This is the swinging part of a robot's wrist. From the A5 axis, x runs to the tool and z along A5. The tool reducer seats at x = 178 mm: 160 mm pilot, 32 mm deep, twelve M8 on 186 mm. On A5 itself a bearing and a seal, both 100 mm outside, lie between z = 67 and 87 mm round an 80 mm trunnion. Two meshing gears of 104 mm outside turn at x = 0 and 100 mm, between z = 96 and 110 mm, under a bolted cover. The second gear's shaft has a 62 x 23.8 mm bearing from z = 46 mm and drives the reducer through 51 mm bevel gears at z = 0. A drive cheek joins at z = -110 mm and brings up to 3 kN m about A5. The wrist's neck, 46 mm to each side of its line, swings ±125° between the two arms. A holder for the gauge that zeroes the tool's axis stands at x = 178 mm, 109 mm from that axis and midway between +y and +z, on two M5 screws 22 mm apart and two 4 mm dowels 8 mm apart. All gears run in oil. Build 4,000 a year.

The neck decides the shape. At 125° its line passes 82 mm from the second gear's shaft, so the bridge round that shaft may be at most 36 mm in radius there. I waist it to 34, which clears the neck by about 2 mm, and let it swell to 41 where the neck is narrower. The 54 mm bore inside leaves a 7 mm wall.

Such a hollow, curved body is a sand casting. Ductile iron keeps that thin wall stiff and lets the reducer's pilot be ground. An oval arm holds both gears in overlapping 108 mm rooms, 2 mm clear of their teeth, and its flat rim takes eight M6 cover screws.

At the cheek's joint, four M10 threads clamp and two 16 mm dowels carry the torque. They stand 128 mm apart on one side of A5, so with no help from the far arm's bearing each takes 23.4 kN, or 117 MPa in shear. Soft steel shears at about twice that. A circlip groove keeps the shaft bearing in, and an oil plug sits on top.

The model, in build123d:

```python
"""Swing housing."""

import math
from collections import namedtuple
from functools import cache
from build123d import *

SHOULDER_X, SHOULDER_Z = 350, 675
STOCK = 4  # on cast faces that are machined
DRAFT = 2
LEAD = 0.8  # lead-in chamfer of seats
CHEEK_R = 222
RIB_Z = (28, 66)
LINK_DOG = (198, 238, 134, (161, 187))  # radii, underside, angles about the elbow
A3_GAUGE_PAD = 185  # its face, below the elbow
A4_SEAT = -272
WRIST_RIM_R = 99
WRIST_DRUM_R = 102
OVAL = [(-89, 0), (-70, 51), (5, 87), (90, 68), (140, 60), (166, 26), (168, 0)]  # half outline of the fork's gear arm
OVAL_Z = (64, 124)
CROSS_X, BRIDGE_R, BRIDGE_WAIST = 100, 41, 34
SWING_R, A6_SEAT, FLANGE_D = 104, 178, 200
TEARDROP_Z = (-84, -110, -142)  # skirt, joint face, outside
FORK_BACK = [(TEARDROP_Z[1] - STOCK, 124, 176, -84, 84, 5), (-70, 116, 175, -78, 78, 4), (-20, 100, 174, -60, 60, 3), (30, 92, 172, -58, 58, 3), (70, 84, 170, -62, 62, 3.5), (105, 84, 162, -54, 54, 3.5)]
COVER_SCREWS = [(x, side * y) for x, y in ((-64, 37), (5, 71), (70, 57), (150, 34)) for side in (1, -1)]
Reducer = namedtuple("Reducer", "pilot back flange thick nose nose_h out out_h case_bolts out_bolts bore face_rings")
WRIST_GEAR = Reducer(160, 32, 200, 20, 0, 20, 170, 34, (8, 186, 12, 15), (10, 152, 12, 15), 62, (120,))
SEATED = 0.004
DOWEL_D, DOWEL_L = 16, 40  # two dowels carry the A5 torque from cheek to housing
PITCH = {3: 0.5, 4: 0.7, 5: 0.8, 6: 1, 8: 1.25, 10: 1.5, 12: 1.75, 16: 2, 20: 2.5}
CROSS_SEAT = 46
TRANSFER_ROOM = (108, 92)
B3206 = (30, 62, 23.8)
B61816 = (80, 100, 10)
CLIP = {20: (19, 1.2, 1.3, 2.6), 62: (65, 2, 2.15, 5.5), 68: (71, 2.5, 2.65, 6.1)}
GAUGE_HOLDER, GAUGE_SCREWS = (35, 12, 10), [(-11, 0), (11, 0)]  # width, thickness, height over the cartridge
GAUGE_DOWEL, GAUGE_DOWELS = (4, 10), [(-4, 0), (4, 0)]  # two dowels locate each holder
GAUGE_DOWEL_DEPTH = 5.5
A1_GAUGE_ANGLE, A1_GAUGE_Z = -140, 193
NOTCH_PLATE = (35, 6, 62)
NOTCH_PLATE_R = 207
SHORT_RISE, TALL_RISE = 15, 35  # of the cartridge over its holder's foot
GAUGE_GAP = 3


def polar(r, angle):
    return r * math.cos(math.radians(angle)), r * math.sin(math.radians(angle))


def circle_of(d, count, start=0, at=(0, 0)):
    return [(at[0] + x, at[1] + y) for x, y in (polar(d / 2, start + 360 * k / count) for k in range(count))]


def corners(x, y, at=(0, 0)):
    return [(at[0] + i * x, at[1] + j * y) for i, j in ((1, 1), (-1, 1), (-1, -1), (1, -1))]


def bolts(circle, at=(0, 0)):
    return circle_of(*circle[1:], at)


SIDE = Plane.XZ.location
SHOULDER = SIDE * Pos(SHOULDER_X, SHOULDER_Z)
AHEAD = Plane.YZ.location  # turns z forward along a link
FLIP = Rot(180, 0, 0)
UPWARD = Rot(-90, 0, 0)  # turns z to a link's y
GAUGE_OFF = GAUGE_GAP + GAUGE_HOLDER[1] / 2
# Feet of the gauge holders on the robot's six axes; this part carries the one for A6
GAUGES = {
    "A1": (Rot(0, 0, A1_GAUGE_ANGLE - 90) * Pos(0, NOTCH_PLATE_R + NOTCH_PLATE[1] + GAUGE_OFF, A1_GAUGE_Z), SHORT_RISE),
    "A2": (SHOULDER * Pos(0, CHEEK_R - 3, RIB_Z[0] - GAUGE_OFF) * UPWARD, SHORT_RISE),
    "A3": (Rot(0, 0, 180) * Pos(0, A3_GAUGE_PAD, LINK_DOG[2] - GAUGE_OFF) * UPWARD, TALL_RISE),
    "A4": (AHEAD * Rot(0, 0, 180) * Pos(0, WRIST_RIM_R + GAUGE_OFF, A4_SEAT), TALL_RISE),
    "A5": (Rot(0, 0, -45) * Pos(0, WRIST_DRUM_R + GAUGE_OFF, TEARDROP_Z[0] - 3), SHORT_RISE),
    "A6": (AHEAD * Rot(0, 0, -45) * Pos(0, FLANGE_D / 2 + GAUGE_OFF, A6_SEAT), TALL_RISE),
}


def section(x, y0, y1, z0, z1, above, below, mid, draft, crisp):
    """Four arcs round a cast section; both halves lean in from the widest line by the draft."""
    y, half, edges = (y0 + y1) / 2, (y1 - y0) / 2, []
    for high, full, side, way in ((z1 - mid, above, 1, 1), (z1 - mid, above, -1, -1), (z0 - mid, below, -1, 1), (z0 - mid, below, 1, -1)):
        pull = (2 ** (1 - 1 / full) - 1) * (1 + 3 * crisp) / (3 * crisp)
        lean = min(math.tan(math.radians(draft)) * abs(high), 0.4 * half)
        a, corner, b = Vector(x, y + side * half, mid), Vector(x, y + side * (half - lean), mid + high), Vector(x, y, mid + high)
        edges.append(Edge.make_bezier(*[a, a + (corner - a) * pull, b + (corner - b) * pull, b][::way], weights=[1, crisp, crisp, 1]))
    return Wire(edges)


def body(rows, mid=None, draft=DRAFT, at=Plane.XY, count=16, crisp=1):
    """A smooth solid along x, lofted through even steps on curves that pass the rows and never overshoot them."""
    flat = [(*r[:5], *(r[5] if isinstance(r[5], tuple) else (r[5], r[5])), (r[3] + r[4]) / 2 if mid is None else min(mid, r[4] - 25)) for r in rows]
    steps = [math.hypot(b[0] - a[0], max(abs(v - u) for u, v in zip(a[1:5], b[1:5]))) for a, b in zip(flat, flat[1:])]
    rates = [[(v - u) / h for u, v in zip(a, b)] for a, b, h in zip(flat, flat[1:], steps)]
    slopes = [rates[0], *([2 * p * q / (p + q) if p * q > 0 else 0 for p, q in zip(a, b)] for a, b in zip(rates, rates[1:])), rates[-1]]
    wires = []
    for i in range(count):
        s, k = i * sum(steps) / (count - 1), 0
        while k < len(steps) - 1 and s > steps[k]:
            s, k = s - steps[k], k + 1
        t, h = s / steps[k], steps[k]
        row = [(1 + 2 * t) * (1 - t) ** 2 * a + t * (1 - t) ** 2 * h * p + t * t * (3 - 2 * t) * b + t * t * (t - 1) * h * q
               for a, b, p, q in zip(flat[k], flat[k + 1], slopes[k], slopes[k + 1])]
        wires.append(at * section(*row, draft, crisp))
    return Solid.make_loft(wires)


def turned(profile, at=Plane.XY):
    """A profile of (radius, z) or (radius, z, fillet) revolved about the z of a plane."""
    with BuildPart() as part:
        with BuildSketch(Plane.XZ) as half:
            Polygon(*[p[:2] for p in profile], align=None)
            for r, z, radius in (p for p in profile if len(p) == 3):
                fillet(half.vertices().sort_by_distance((r, z, 0))[0], radius)
        revolve(axis=Axis.Z)
    return at * part.part


def rod(d, z0, z1, at=Plane.XY, centre=(0, 0)):
    return at * Solid.make_cylinder(d / 2, abs(z1 - z0), Plane((*centre, min(z0, z1))))


def outline(points, radius=0):
    """A polygon with round corners, facing +z."""
    area = sum(a[0] * b[1] - b[0] * a[1] for a, b in zip(points, [*points[1:], points[0]]))
    with BuildSketch() as flat:
        Polygon(*(points if area > 0 else points[::-1]), align=None)
        if radius:
            fillet(flat.vertices(), radius)
    return flat.sketch


def pad(sketch, z0, z1, at=Plane.XY, taper=0, edge=0):
    """A sketch raised from z0 to z1, with draft and a rounded far edge."""
    with BuildPart() as part:
        extrude(Pos(0, 0, z0) * sketch, amount=z1 - z0, taper=taper)
        if edge:
            fillet(part.edges().group_by(Axis.Z)[-1 if z1 > z0 else 0], edge)
    return at * part.part


Seat = namedtuple("Seat", "name d top floor cored at fit lead", defaults=(0, [(0, 0)], False, LEAD))
Spigot = namedtuple("Spigot", "name d top floor outside fit lead", defaults=(True, LEAD))
Flat = namedtuple("Flat", "name at w h r top floor turn", defaults=(0,))
Holes = namedtuple("Holes", "name d top depth at reamed tip", defaults=(False, 140))
Taps = namedtuple("Taps", "name d top depth at pitch", defaults=(None,))
Groove = namedtuple("Groove", "name bore floor at", defaults=((0, 0),))
BackFace = namedtuple("BackFace", "name d top width outside")


def drilled(d, top, depth, tip=140):
    return [(d / 2, top + 1), (d / 2, top - depth), (0, top - depth - d / 2 * math.tan(math.radians(90 - tip / 2))), (0, top + 1)]


def tap_drill(taps):
    """Pitch, core drill and its depth."""
    pitch = taps.pitch or PITCH[taps.d]
    return pitch, round(taps.d - pitch + 0.01, 1), taps.depth + 3 * pitch


def removed(f):
    """The metal that one feature takes away."""
    if isinstance(f, Flat):
        with BuildSketch() as plan:
            with Locations(f.at):
                SlotOverall(f.w, f.h) if f.h == 2 * f.r else RectangleRounded(f.w, f.h, f.r)
        return [pad(plan.sketch, f.floor, f.top + 1, Rot(0, 0, f.turn))]
    if isinstance(f, Groove):
        return [rod(CLIP[f.bore][0], f.floor, f.floor + CLIP[f.bore][2], centre=f.at)]
    r = f.d / 2
    if isinstance(f, Spigot):
        return [turned([(r, f.floor), (r, f.top - f.lead), (r - (f.lead + 1) * f.fit, f.top + 1), (f.outside / 2, f.top + 1), (f.outside / 2, f.floor)])]
    if isinstance(f, BackFace):
        return [turned([(r, f.top), (r, f.top - f.width), (f.outside / 2, f.top - f.width), (f.outside / 2, f.top)])]
    if isinstance(f, Seat):
        profile = [(0, f.floor), (r, f.floor), *([(r, f.top - f.lead), (r + f.lead, f.top)] if f.fit and f.lead else [(r, f.top)]), (0, f.top)]
    elif isinstance(f, Holes):
        profile = drilled(f.d, f.top, f.depth, f.tip)
        if f.reamed:
            profile = [*profile[:2], (r - 0.1, f.top - f.depth), *drilled(f.d - 0.2, f.top, f.depth + 2, f.tip)[1:]]
    else:
        _, core, deep = tap_drill(f)
        profile = [(r, f.top + 1), (r, f.top - f.depth), (core / 2, f.top - f.depth), *drilled(core, f.top, deep)[1:]]
    cutter = turned(profile)
    return [Pos(*at) * cutter for at in f.at]


def machined(sides):
    return [place * solid for place, features in sides.values() for f in features for solid in removed(f)]


def oval():
    """Outline of the fork's gear arm and of its cover."""
    with BuildSketch() as flat:
        with BuildLine():
            Spline(*[(x, -y) for x, y in OVAL], *OVAL[-2:0:-1], periodic=True)
        make_face()
    return flat.sketch


@cache
def swing_outside():
    with BuildPart() as swing:
        add(pad(oval(), OVAL_Z[1] + STOCK, OVAL_Z[0], edge=12))
        add(turned([(0, 128), (84, 132, 10), (SWING_R, 156, 10), (SWING_R, A6_SEAT + STOCK), (0, A6_SEAT + STOCK)], AHEAD))
        add(turned([(0, -37), (BRIDGE_WAIST, -37, 26), (BRIDGE_WAIST, 28, 20), (BRIDGE_R, 46, 10), (BRIDGE_R, OVAL_Z[0] + 10), (0, OVAL_Z[0] + 10)], Pos(CROSS_X, 0)))  # waisted to clear the neck
        add(body(FORK_BACK, mid=0, draft=0, at=Plane((0, 0, 0), (0, 0, 1), (0, 1, 0)), count=10))
        add(pad(outline(corners(19, 12, (0, -5)), 5), STOCK, -19, GAUGES["A6"][0], edge=3))
    return swing.part


def plug_port(at, top, face, deep, tap=15):
    """Spot face, M16x1.5 thread and passage for a DIN 908 oil plug"""
    return [Seat("oil plug face", 26, top, face, 0, at), Holes("oil passage", 10, face, deep, at), Taps("oil plug", 16, face, tap, at, 1.5)]


def gauge_dowels(places):
    return Holes("gauge dowels", GAUGE_DOWEL[0], 0, GAUGE_DOWEL_DEPTH, places, True, tip=118)


def gauge_foot(axis, frame=Pos()):
    """The tapped and reamed holes under a gauge holder, on a piece that is drawn in that frame of its link"""
    return {"gauge foot": (frame.inverse() * GAUGES[axis][0], [Taps("gauge holder screws", 5, 0, 14, GAUGE_SCREWS), gauge_dowels(GAUGE_DOWELS)])}


FORK_SCREWS, FORK_PINS = [(140, y) for y in (-39, -13, 13, 39)], [(148, -64), (148, 64)]
SWING_SIDES = {
    "cover side": (Pos(), [
        Flat("cover face", (40, 0), 330, 200, 40, OVAL_Z[1] + STOCK + 4, OVAL_Z[1]),
        Seat("gear room", TRANSFER_ROOM[0], OVAL_Z[1], TRANSFER_ROOM[1], 0, [(0, 0), (CROSS_X, 0)]),
        Seat("way for the trunnion", 88, TRANSFER_ROOM[1], OVAL_Z[0] - 1),
        Seat("fork bearing and seal", B61816[1] - SEATED, TRANSFER_ROOM[1], OVAL_Z[0] + 3, 88, fit=True),
        Seat("way for the bevel", 54, TRANSFER_ROOM[1], 8, 0, [(CROSS_X, 0)]),
        Seat("cross shaft bearing", B3206[1], TRANSFER_ROOM[1], CROSS_SEAT, 54, [(CROSS_X, 0)], True),
        Groove("circlip", B3206[1], CROSS_SEAT + B3206[2], (CROSS_X, 0)),
        Taps("cover screws", 6, OVAL_Z[1], 15, COVER_SCREWS)]),
    "front": (AHEAD, [
        Seat("bevel room", 58, A6_SEAT + STOCK + 3, CROSS_X),
        Seat("A6 flange seat", 2 * SWING_R + 32, A6_SEAT + STOCK + 3, A6_SEAT, 58),
        Seat("A6 case pilot", WRIST_GEAR.pilot, A6_SEAT, A6_SEAT - WRIST_GEAR.back - 1, 58, fit=True),
        Taps("A6 case screws", 8, A6_SEAT, 23, bolts(WRIST_GEAR.case_bolts))]),
    "cheek side": (FLIP, [
        Flat("joint face", (150, 0), 90, 250, 40, 7 - TEARDROP_Z[1], -TEARDROP_Z[1]),
        Taps("cheek screws", 10, -TEARDROP_Z[1], 22, FORK_SCREWS),
        Holes("dowels", DOWEL_D, -TEARDROP_Z[1], DOWEL_L / 2 + 1, FORK_PINS, True, tip=118)]),
    "top": (UPWARD, plug_port([(CROSS_X + 13, -8)], 70, 44, 22)),
}
SWING_JIG = gauge_foot("A6")

with BuildPart() as swing:
    add(swing_outside())
    add(machined(SWING_SIDES | SWING_JIG), mode=Mode.SUBTRACT)

result = swing.part
```
